A small flying camera has an opening across its nose, between an upper and a lower shell. This part fills it and carries two headlights. Datum: the middle of the nose's face at the shells' joint.

- The opening is 6.7 mm high, 55.7 mm wide at the joint and 54.2 mm at its top. The lower shell's lip rises 3.2 mm into it, flat over the middle 26.6 mm and sloping down to 17 mm each side.
- That lip is 1.2 mm thick. Behind it the lower shell reaches 1.25 mm above the joint.
- Above the opening the upper shell's front wall is 1.1 mm thick. Behind that wall the roof's underside is 0.6 mm above the opening, with a 0.5 mm radius in the corner.
- The nose's face leans 16° back toward its foot. Beyond 16.4 mm each side it turns back by about 36°.
- Ribs stand 8 mm each side of the middle, 2.4 mm behind the face on the upper shell and 2.8 mm on the lower.
- Lamps: 3 mm LEDs with a 3.8 mm flange, facing straight ahead, 21.8 mm each side and 3.8 mm up.
- The part must stay put once the shells close, and must show no wide gap.
- Light knocks; indoor and garden use.
- 100,000 a year.

The closing shells can hold this part, so it needs no screws. A flange 24 mm wide reaches down behind the lower shell's raised lip and about 0.5 mm up behind the upper shell. It starts 1.3 mm behind the face, just clear of the 1.2 mm lip. The body is 2.3 mm deep, so the ribs at 2.4 mm keep it from moving back. The flange's upper front edge is chamfered by 0.3 mm: left sharp, it would run about 0.1 mm into the radius inside the upper shell; chamfered, it clears the shell by about 0.05 mm.

It is moulded in ABS, drawn along the line of sight, so the lamp holes need no side cores. The top and ends stand 0.08 mm inside the opening, which keeps the visible line fine.

Each lamp sits in a 5.4 mm tube. The hole tapers from 3.16 to about 3.1 mm round the LED's body, and the LED's flange meets a square seat, which sets its depth and direction before it is glued. Round each lamp a bevelled panel, 10.6 x 4.2 mm at the surface, is sunk 0.6 mm square to the slanted face. Its bevel leans 45° and the face is turned 36° from the draw, so even the panel's inner end leaves the mould freely, with about 8° of draft.

CAD program (CadQuery, mm):

```python
"""Fascia. The nose points to -y and z is up; the brief's datum lies at (0, -75.1, 21)."""

from math import radians, tan
import cadquery as cq

HULL_WALL = 1.2
HULL_RIB = 1.25  # how far the lower shell reaches above the joint behind its lip
DRAFT = 1.0
PLAY = 0.2
SEAM = 21  # height of the joint between upper and lower mouldings
NOSE_PLAN = [(0, -77.6, 150), (16.4, -76.6, 8)]
NOSE_CORNER = (29.6, -67.1)
NOSE_LEAN = 16
DECK_DRAFT = 3
FASCIA_TOP, FASCIA_HALF, FASCIA_T = 27.7, 27.1, 2.3
LIP_RISE = 3.2
LIP_RAMP = (13.3, 17)
FASCIA_FLANGE = 12
FLANGE_RISE = 0.45
FLANGE_CHAMFER = 0.3  # clears the radius inside the upper shell
FASCIA_GAP = 0.08
LAMP_X, LAMP_Z, LAMP_SEAT_Y = 21.8, 24.8, -68.3
LAMP_RECESS, LAMP_RECESS_DEPTH, LAMP_BEZEL_D = (10.6, 4.2), 0.6, 4.6
LED_D = 3
LED_FLANGE_D = 3.8


def lean(height, angle=DRAFT):
    return abs(height) * tan(radians(angle))


NOSE_START = lean(FASCIA_TOP - SEAM, DECK_DRAFT) + lean(FASCIA_TOP - 0.3 - 10, NOSE_LEAN)  # y shift of the plan at z = 10


def both_sides(half):
    return [*half, *((-p[0], *p[1:]) for p in reversed(half) if p[0])]


def behind_nose(inset=0):
    """All that lies behind the nose's faces, which lean back toward the chin."""
    (x0, y0), (x1, y1) = NOSE_PLAN[-1][:2], NOSE_CORNER
    points = both_sides([*NOSE_PLAN, (2 * x1 - x0, 2 * y1 - y0), (2 * x1 - x0, 90)])
    plan = cq.Wire.makePolygon([cq.Vector(p[0], p[1], 0) for p in points], close=True)
    for x, y, radius in both_sides(NOSE_PLAN):
        corner = [v for v in plan.Vertices() if (v.Center() - cq.Vector(x, y, 0)).Length < 1e-3]
        plan = plan.fillet2D(radius, corner)
    if inset:
        plan = plan.offset2D(-inset)[0]
    plan = plan.translate(cq.Vector(0, NOSE_START, 10))
    return cq.Workplane(obj=cq.Solid.extrudeLinear(plan, [], cq.Vector(0, -lean(30, NOSE_LEAN), 30)))


def fascia_window(gap=0):
    """The opening for the fascia."""
    return (
        cq.Workplane("XZ", origin=(0, -60, 0))
        .polyline(both_sides([(FASCIA_HALF + 0.85 - gap, SEAM - 1), (FASCIA_HALF - gap, FASCIA_TOP - gap)]))
        .close()
        .extrude(20)
        .edges("|Y and >Z")
        .fillet(1.2)
    )


def lip_line(z, rise, gap=0):
    """The raised middle of the nose's lip."""
    foot = LIP_RAMP[1] + gap + (LIP_RAMP[1] - LIP_RAMP[0]) / rise
    return (
        cq.Workplane("XZ", origin=(0, -59, 0))
        .polyline(both_sides([(foot, z - 1), (LIP_RAMP[0] + gap, z + rise + gap)]))
        .close()
        .extrude(22)
        .edges("|Y and >Z")
        .fillet(2)
    )


def lamp_recesses():
    """The bevelled panels round the headlights, sunk square to the nose's face."""
    (x0, y0), (x1, y1) = NOSE_PLAN[-1][:2], NOSE_CORNER
    slope = (y1 - y0) / (x1 - x0)
    y = y0 + slope * (LAMP_X - x0) + NOSE_START - lean(LAMP_Z - 10, NOSE_LEAN)
    normal = cq.Vector(slope, -1, -lean(1, NOSE_LEAN))
    face = cq.Plane(origin=(LAMP_X, y, LAMP_Z), xDir=cq.Vector(0, 0, 1).cross(normal), normal=normal)
    panel = (
        cq.Workplane("XY")
        .box(LAMP_RECESS[0] + 0.6, LAMP_RECESS[1] + 0.6, 2, centered=(True, True, False))
        .edges("|Z")
        .fillet(1.3)
        .faces("<Z")
        .edges()
        .chamfer(LAMP_RECESS_DEPTH + 0.3)
        .translate((0, 0, -LAMP_RECESS_DEPTH))
    )
    return cq.Workplane(obj=panel.val().moved(cq.Location(face))).mirror("YZ", union=True)


def at_lamps(profile):
    """Round solids about the axes of both lamps from (radius, y) points."""
    return (
        cq.Workplane("XY", origin=(LAMP_X, 0, LAMP_Z))
        .polyline([(0, profile[0][1]), *profile, (0, profile[-1][1])])
        .close()
        .revolve(360, (0, 0, 0), (0, 1, 0))
        .mirror("YZ", (0, 0, 0), union=True)
    )


flange_foot = SEAM + HULL_RIB + 0.1
flange = (
    cq.Workplane("XY", origin=(0, -70, flange_foot))
    .box(2 * FASCIA_FLANGE, 20, FASCIA_TOP + FLANGE_RISE - flange_foot, centered=(True, True, False))
    .intersect(behind_nose(HULL_WALL + PLAY / 2))
    .faces(">Z")
    .edges("not(|Y or >Y)")  # the front edge is a line, an arc and a line
    .chamfer(FLANGE_CHAMFER)
)

tube_r = LED_D / 2 + 1.2
lamp_tubes = at_lamps([(tube_r, LAMP_SEAT_Y), (tube_r + lean(78 + LAMP_SEAT_Y), -78)]).intersect(behind_nose(FASCIA_T - 0.3))

lamp_bezels = at_lamps([(LAMP_BEZEL_D / 2, -60), (LAMP_BEZEL_D / 2, -80)]).cut(behind_nose(LAMP_RECESS_DEPTH + 0.3))

led_flange = LED_FLANGE_D / 2 + 0.15
lamp_holes = at_lamps([
    (led_flange + 0.05, LAMP_SEAT_Y + 4),
    (led_flange, LAMP_SEAT_Y),
    (LED_D / 2 + 0.08, LAMP_SEAT_Y),
    (LED_D / 2 + 0.03, LAMP_SEAT_Y - 5),
])

fascia = (
    fascia_window(FASCIA_GAP)
    .cut(lip_line(SEAM, LIP_RISE, FASCIA_GAP))
    .cut(cq.Workplane("XY", origin=(0, -70, 0)).box(80, 22, SEAM, centered=(True, True, False)))
    .intersect(behind_nose())
    .union(flange)
    .cut(behind_nose(FASCIA_T))
    .union(lamp_tubes)
    .cut(lamp_recesses())
    .cut(lamp_bezels)
    .cut(lamp_holes)
)

result = fascia
```
